A bench machine is carried by a folding handle on its thin sheet roof. This part lies under the roof and takes the handle's pull to the hood's sides. x runs from the middle, y back from the handle's studs, z up from the roof's outer face.
- Handle: M4 studs at x = ±45, y = 0, reaching to z = -8. It lifts 110 N.
- Roof: 2 mm sheet, with flanges down both sides, inner faces at x = ±87.5.
- M3 screws come in through these flanges at y = 14, z = -20.
- The roof's filling opening starts at y = 25 and must stay free.
- A lid's knob ends in a nut, 5.5 mm across flats, at x = 0, y = 15. It reaches z = -3.5 and lifts out with the lid.
- A hopper stands below from y = 11.5 back: top at z = -13, sides at x = ±78.
- Quantity: 1,200 a year.

A thin roof with a large opening just behind the handle needs help, so I put a bridge under it: a U of 2 mm DC01, laser-cut, bent and powder-coated. Lifting presses it up against the roof, and its legs are screwed to both sides.

The studs set the thickness. Roof, beam and an M4 nut take 2 + 2 + 3.2 = 7.2 mm of their 8 mm.

The beam is 32 mm wide, from y = -11 to 21, and stops 4 mm short of the opening. Its weakest place is the 9 mm hole that lets the knob's nut pass. Alone it would see 55 N x 42.5 mm / (23 x 2² / 6) = 152 MPa there, which is near the yield of soft DC01. The roof above is as thick and wider, and takes at least half.

The legs reach z = -26, so that an M3 clinch nut at z = -20 has metal all round. They pass 7.5 mm outside the hopper.

The model, in CadQuery:

```python
"""Handle beam."""

import cadquery as cq

CLEAR = {1.6: 1.8, 2: 2.4, 2.5: 2.9, 3: 3.4, 4: 4.5}  # clearance holes
CLINCH = {2.5: 4.2, 3: 4.2, 4: 5.4}
HOOD_H = 181
HOOD_W = 182
SHEET, TRAY = 1.5, 2  # panels; base, deck, hood top and brackets
HOOD_IN = HOOD_W / 2 - SHEET
BEAM_SCREW = (97, 161)
BEAM_Y = (72, 104)
TOP_FLANGE_LOW = BEAM_SCREW[1] - 6
HANDLE_Y = 83
HANDLE_SPAN = 90
KNOB_Y = 98
KNOB_NUT_ROOM = 9

side, low = HOOD_IN - TRAY, TOP_FLANGE_LOW - HOOD_H
width, height = BEAM_Y[1] - BEAM_Y[0], -TRAY - low
corner = (0, BEAM_Y[0] - HANDLE_Y, low)

inside = (
    cq.Workplane("XY", origin=corner)
    .box(2 * (side - TRAY), width, height - TRAY, centered=(True, False, False))
    .edges("|Y and >Z")
    .fillet(TRAY)
)
beam = (
    cq.Workplane("XY", origin=corner)
    .box(2 * side, width, height, centered=(True, False, False))
    .edges("|Y and >Z")
    .fillet(2 * TRAY)
    .cut(inside)
)

beam = (
    beam.copyWorkplane(cq.Workplane("YZ", origin=(HOOD_IN, 0, 0)))
    .pushPoints([(BEAM_SCREW[0] - HANDLE_Y, BEAM_SCREW[1] - HOOD_H)])
    .hole(CLINCH[3], HOOD_W)
)
beam = (
    beam.copyWorkplane(cq.Workplane("XY", origin=(0, 0, -TRAY)))
    .pushPoints([(-HANDLE_SPAN / 2, 0), (HANDLE_SPAN / 2, 0)])
    .hole(CLEAR[4], TRAY)
)
beam = (
    beam.copyWorkplane(cq.Workplane("XY", origin=(0, 0, -TRAY)))
    .pushPoints([(0, KNOB_Y - HANDLE_Y)])
    .hole(KNOB_NUT_ROOM, TRAY)
)

result = beam
```
